- This is the left lower-leg link of a powered exoskeleton, between the knee's slide bar and a sprung ankle.
- Axes from the ankle: X rear, Y up, Z outboard.
- Slide bar: 48 mm wide, Z −15 to −1, ending 255 mm below the knee axis. The knee lies at Y 340 to 440 in 10 mm steps. An M12 × 1.5 index plunger at Y 260 sets it; M6 clamp screws sit at X ±13, Y 240 and 195.
- Knee case: its rear wall is 52 mm behind the knee axis. The knee bends 110°, and 113° at its hard stop.
- Ankle: a Ø16 pressed pivot; a bracket swinging ±10° from Z 8 outward; two upright springs, Ø12.5 × 28, at X ±20 on plane Z 7.5, at rest with the shank 3° forward; a Ø8 stop pin 22 mm above the pivot.
- Cuff arm: two M5 from inboard, X ±9.5, Y 58.
- Load: 60 N m sideways, and up to 100 N m about the knee axis. 50 a year.

Sideways bending sizes this link. I mill it from 7075-T6, 16 mm thick and 60 mm wide, narrowing to 52 mm towards the ankle. A channel 8 mm deep guides the slide bar. A pocket below the channel floor saves mass. With the shank at full length the bar no longer fills that stretch, and 60 N m gives about 85 MPa there. That leaves 7075 a good margin for repeated steps.

The top rear corner is cut away by 22 mm. A square corner would pass the knee case by 1.6 mm at 110° and hit it before the 113° stop. Cut back, the strut is still 11 mm clear at the stop.

At the ankle, two windows hold half of each spring. They are turned 3°, so the springs rest when the shank leans forward. The bores for pivot and stop pin are 0.03 mm under size for a press fit. The outer face lies at Z 7, 1 mm from the bracket. Three upright slots lie above the pivot, and the long outer edges are bevelled.

CAD program (build123d, mm):

```python
"""Left shank strut."""

from functools import cache
from math import cos, radians, sin
from build123d import *

SHANK = 340
SHANK_LEAN = 3
BAR_W = 48
BAR_L = 255
BAR_Z = (-15, -1)
LINK_W = 60
CHANNEL_PLAY = 0.15
STRUT_Z = (-9, 7)
SHANK_KNOB = 80
STRUT_START = 68
CLAMP_X = 13
CLAMP_ROWS = (20, 65)
STRUT_SLOTS, STRUT_SLOT_Y, STRUT_SLOT = (-18, 0, 18), 55, (24, 6)
STRUT_WAIST, STRUT_TAPER, STRUT_BEVEL = 52, (50, 90), 3
STRUT_RELIEF = 22
ANKLE_D = 64
BRACKET_Z = (8, 25.8)
PIVOT_D = 16
SPRING_X, WINDOW_W = 20, 15.5
SPRING_D = 12.5
SPRING_FITTED = 28
ANKLE_PIN_D = 8
ANKLE_PIN_SEAT = 13
ANKLE_PIN_R = 22
THICK_ARM, THIN_ARM = 7.94, 4.76
CUFFS = {
    "thigh": dict(x=103, y=-12, size=86, deeper=0, wall=3, shell=(64, 134), band=(14, 134), arm=100, crank=16, t=THICK_ARM, r=48),
    "calf": dict(x=104, y=18, size=75, deeper=0, wall=3, shell=(-210, -125), band=(-175, -70), arm=-SHANK_KNOB - CLAMP_ROWS[1], crank=0, t=THICK_ARM, r=48),
    "ankle": dict(x=119, y=18, size=54, deeper=21 + THICK_ARM - THIN_ARM, wall=4, shell=(20, 120), band=(20, 120), arm=58, crank=0, t=THIN_ARM, r=30),
}
ARM_SCREW = 9.5
MID, LOW, CUT = Align.CENTER, Align.MIN, Mode.SUBTRACT
PITCH = {3: 0.5, 4: 0.7, 5: 0.8, 6: 1, 8: 1.25, 10: 1.5, 12: 1.5}
LEAD_IN = 0.5


def polar(r, angle, about=(0, 0)):
    return about[0] + r * cos(radians(angle)), about[1] + r * sin(radians(angle))


def both(x, y=0):
    return [(-x, y), (x, y)]


STRUT_CLAMPS = [p for row in CLAMP_ROWS for p in both(CLAMP_X, SHANK - SHANK_KNOB - row)]


def rod(d, z0, z1, at=((0, 0),), mode=Mode.ADD, plane=Plane.XY):
    with Locations(*[plane.location * Pos(x, y, min(z0, z1)) for x, y in at]):
        Cylinder(d / 2, abs(z1 - z0), align=(MID, MID, LOW), mode=mode)


def hole(d, z0, z1, at=((0, 0),), plane=Plane.XY):
    rod(d, z0, z1, at, CUT, plane)


def taper(d0, d1, z0, z1, at=((0, 0),), mode=Mode.ADD, plane=Plane.XY):
    with Locations(*[plane.location * Pos(x, y, min(z0, z1)) for x, y in at]):
        Cone(*((d0 / 2, d1 / 2) if z1 > z0 else (d1 / 2, d0 / 2)), abs(z1 - z0), align=(MID, MID, LOW), mode=mode)


def seat(d, mouth, floor, at=((0, 0),), lead=LEAD_IN):
    """A fitting bore with a lead-in at its mouth."""
    hole(d, mouth, floor, at)
    taper(d + 2 * lead, d, mouth, mouth + (lead if floor > mouth else -lead), at, CUT)


def tapped(d, mouth, floor, at, plane=Plane.XY):
    """A blind thread, and the core hole three pitches deeper."""
    hole(d, mouth, floor, at, plane)
    hole(round(d - PITCH[d] + 0.01, 1), floor, floor + 3 * PITCH[d] * (1 if floor > mouth else -1), at, plane)


def slab(size, z0, z1, at=((0, 0),), r=0, mode=Mode.ADD, turn=0):
    with BuildSketch(Plane.XY.offset(z0)) as outline:
        with Locations(*at):
            RectangleRounded(*size, r, rotation=turn) if r else Rectangle(*size, rotation=turn)
    extrude(outline.sketch, z1 - z0, mode=mode)


def slot(size, z0, z1, at, turn=90):
    with BuildSketch(Plane.XY.offset(z0)) as outline:
        with Locations(*at):
            SlotOverall(*size, rotation=turn)
    extrude(outline.sketch, z1 - z0, mode=CUT)


def rounded(points, plane=Plane.XY):
    """An outline through (x, y) or (x, y, corner radius), anticlockwise."""
    with BuildSketch(plane) as outline:
        Polygon(*[p[:2] for p in points], align=None)
        for x, y, r in [p for p in points if len(p) == 3]:
            fillet(outline.vertices().sort_by_distance((x, y, 0))[0], r)
    return outline.sketch


def handed(part, side):
    return part if side > 0 else mirror(part, Plane.YZ, mode=Mode.PRIVATE)


def top_edge(y):
    """A plate's edge that looks up, as (X, -Z)."""
    return Plane((0, y, 0), (1, 0, 0), (0, 1, 0))


WINDOW_Z = (STRUT_Z[1] + BRACKET_Z[0]) / 2
WINDOW_DEPTH = SPRING_D / 2 + 0.3
ANKLE_PIN_HOLE = ANKLE_PIN_D - 0.03
PIVOT_HOLE = PIVOT_D - 0.03


@cache
def make_shank_strut(side=1):
    top, channel = SHANK - STRUT_START, SHANK - BAR_L - 5
    waist = [(STRUT_WAIST / 2, 0), (STRUT_WAIST / 2, STRUT_TAPER[0], 60), (LINK_W / 2, STRUT_TAPER[1], 60)]
    with BuildPart() as strut:
        with BuildSketch(Plane.XY.offset(STRUT_Z[0])) as outline:
            Circle(ANKLE_D / 2)
            add(rounded([*waist, (LINK_W / 2, top - STRUT_RELIEF, 10), (0, top, 10), (-LINK_W / 2, top, 5), *[(-x, *rest) for x, *rest in reversed(waist)]]))
            fillet(outline.vertices().filter_by_position(Axis.Y, 1, ANKLE_D / 2), 20)
        extrude(amount=STRUT_Z[1] - STRUT_Z[0])
        with BuildSketch(top_edge(STRUT_TAPER[0])):  # bevels along the outer face
            with Locations(*both(LINK_W / 2, -STRUT_Z[1])):
                RegularPolygon(STRUT_BEVEL, 4)
        extrude(amount=top, mode=CUT)
        slab((BAR_W + CHANNEL_PLAY, 400), STRUT_Z[0], BAR_Z[1], [(0, channel + 200)], 6, CUT)
        slab((34, 92), BAR_Z[1], STRUT_Z[1] - 3, [(0, channel + 56)], 7, CUT)
        hole(12, *STRUT_Z, [(0, SHANK - SHANK_KNOB)])
        hole(6, *STRUT_Z, STRUT_CLAMPS)
        slot(STRUT_SLOT, *STRUT_Z, [(x, STRUT_SLOT_Y) for x in STRUT_SLOTS])
        tapped(5, STRUT_Z[0], STRUT_Z[0] + 10, both(ARM_SCREW, CUFFS["ankle"]["arm"]))
        seat(PIVOT_HOLE, *STRUT_Z)
        # The springs rest with the toe a little up
        slab((WINDOW_W, SPRING_FITTED), WINDOW_Z - WINDOW_DEPTH, STRUT_Z[1], [polar(SPRING_X, a - SHANK_LEAN) for a in (0, 180)], 1.8, CUT, -SHANK_LEAN)
        seat(ANKLE_PIN_HOLE, STRUT_Z[1], STRUT_Z[1] - ANKLE_PIN_SEAT, [polar(ANKLE_PIN_R, 90 - SHANK_LEAN)], 0.3)
    return handed(strut.part, side)


result = make_shank_strut(1)
```
